Job: carry a 160 g action camera on a drone's roof, with tilt set by hand. Datum: centre of the four mounting screws, on the roof's top face; x forward, y left, z up, in mm.

- M3 screws from above at (±16.75, ±13.7).
- The camera's foot has two fingers, 3 thick and 3.2 apart, rounded to radius 7.5 about an M5 cross hole.
- The thumb screw is M5 × 18 with a 9 mm shoulder. It turns into an ISO 4032 nut, 8 across flats, which must stay in the base when the screw is out.
- At full throttle the camera presses down with 14 N; crashes twist it sideways.
- The battery lies behind x −25.
- The drone is kept low to fit its case: nothing above z 20.
- 600 a year, used outdoors.

Crashes try to snap the fingers at their roots, so the print direction matters most. The base is printed in PA12 on its side. The layers then run from the plate up into the fingers, and bending does not peel layers apart.

A 3.0 mm middle finger and two 3.2 mm gaps fit the camera's foot. The pivot is 9 mm up and the gap's floor is at 1.2 mm, which leaves 7.8 mm for the foot's 7.5 mm radius. The top is at 16.2 mm. The outer fingers widen from 17.6 mm overall at the top to 23 mm at the foot, where bending is greatest.

The nut sits in a hexagon pocket 0.1 mm tight on each flat, so it stays in. A 10 mm spot face on the other side lies 14 mm from the nut, so an M5 × 18 enters by 4 mm.

The 2.5 mm plate has 3.4 mm holes for the four screws.

CAD program (CadQuery, mm):

```python
"""Action camera base.

x forward, y left, z up from the roof's top face. The centre of the four mounting screws, the brief's datum, is at x 50.25 here.
"""

import math

import cadquery as cq

M3_LOOSE = 3.4  # ISO 273, medium
M5_AF = 8.0
NUT_GRIP = 0.1
CORNER_R = 1.1
CAGE_Y = 13.7
EAR_Y = 16.6  # the plate's edge beside the mounting screws
RAIL_SCREWS = [(33.5, CAGE_Y), (67.0, CAGE_Y)]
BASE_T = 2.5
BASE_HALF = [(65.0, 6.5), (72.0, 10.3, 0.5), (72.0, EAR_Y, 0.5), (61.5, EAR_Y, 0.5), (59.5, 14.0), (41.5, 14.0), (39.5, EAR_Y, 2.0), (29.0, EAR_Y, 0.5), (29.0, 10.5, 0.5), (36.0, 6.3)]
FINGER_X = sum(x for x, _ in RAIL_SCREWS) / 2
FINGER_Z, FINGER_R = 9.0, 7.2
FINGER_FOOT_L, FINGER_FOOT_W, FINGER_TOP_W = 17.6, 23.0, 17.6
FINGER_RAKE = 13.0  # degrees above the pivot's level, where the crown ends; the front and rear faces lean 12.4
MIDDLE_FINGER_W, FINGER_GAP = 3.0, 3.2
GAP_FLOOR_Z, GAP_FLOOR_R = 1.2, 11.0
FINGER_BORE_D = 5.3
NUT_SEAT_Y = 6.5
SCREW_SEAT_Y, SCREW_SEAT_D = 7.5, 10.0  # spot face for the 9 mm shoulder of a GoPro thumb screw, M5 x 18 or longer


def plate(corners, thickness, radius=CORNER_R):
    """A plate through the corners, each rounded by its own radius or the common one."""
    body = cq.Workplane("XY").polyline([c[:2] for c in corners]).close().extrude(thickness)
    for x, y, *own in corners:
        corner = cq.selectors.NearestToPointSelector((x, y, thickness / 2))
        body = body.edges(corner).fillet(own[0] if own else radius)
    return body


def other_side(corners):
    return [(x, -y, *rest) for x, y, *rest in corners]


def whole(half):
    """The corners of a symmetric outline, from its left half."""
    return [*half, *other_side([c for c in reversed(half) if c[1] != 0])]


def both_sides(*places):
    return [(x, side * y) for x, y in places for side in (1, -1)]


def across(y, z=FINGER_Z):
    """A workplane facing right, above the fingers' centre line."""
    return cq.Workplane("XZ", origin=(FINGER_X, y, z))


base = plate(whole(BASE_HALF), BASE_T)

crown_x = FINGER_R * math.cos(math.radians(FINGER_RAKE))
crown_z = FINGER_Z + FINGER_R * math.sin(math.radians(FINGER_RAKE))
fingers = (
    across(0, 0)
    .moveTo(crown_x, crown_z)
    .threePointArc((0, FINGER_Z + FINGER_R), (-crown_x, crown_z))
    .lineTo(-FINGER_FOOT_L / 2, BASE_T)
    .lineTo(FINGER_FOOT_L / 2, BASE_T)
    .close()
    .extrude(FINGER_FOOT_W / 2, both=True)
)
cheeks = (
    cq.Workplane("YZ", origin=(FINGER_X, 0, 0))
    .polyline([
        (-FINGER_FOOT_W / 2, BASE_T),
        (FINGER_FOOT_W / 2, BASE_T),
        (FINGER_TOP_W / 2, FINGER_Z + FINGER_R),
        (-FINGER_TOP_W / 2, FINGER_Z + FINGER_R),
    ])
    .close()
    .extrude(FINGER_FOOT_L / 2, both=True)
)
part = base.union(fingers.intersect(cheeks))

for side in (1, -1):
    gap = (
        across(side * (MIDDLE_FINGER_W + FINGER_GAP) / 2, GAP_FLOOR_Z + GAP_FLOOR_R)
        .circle(GAP_FLOOR_R)
        .extrude(FINGER_GAP / 2, both=True)
    )
    part = part.cut(gap)

bore = across(0).circle(FINGER_BORE_D / 2).extrude(FINGER_FOOT_W / 2, both=True)
screw_seat = across(SCREW_SEAT_Y).circle(SCREW_SEAT_D / 2).extrude(-FINGER_FOOT_W / 2)
nut_across_corners = (M5_AF - 2 * NUT_GRIP) / math.cos(math.radians(30))
nut_seat = across(-NUT_SEAT_Y).polygon(6, nut_across_corners).extrude(FINGER_FOOT_W / 2)
rail_holes = (
    cq.Workplane("XY")
    .pushPoints(both_sides(*RAIL_SCREWS))
    .circle(M3_LOOSE / 2)
    .extrude(BASE_T)
)

result = part.cut(bore).cut(screw_seat).cut(nut_seat).cut(rail_holes)
```
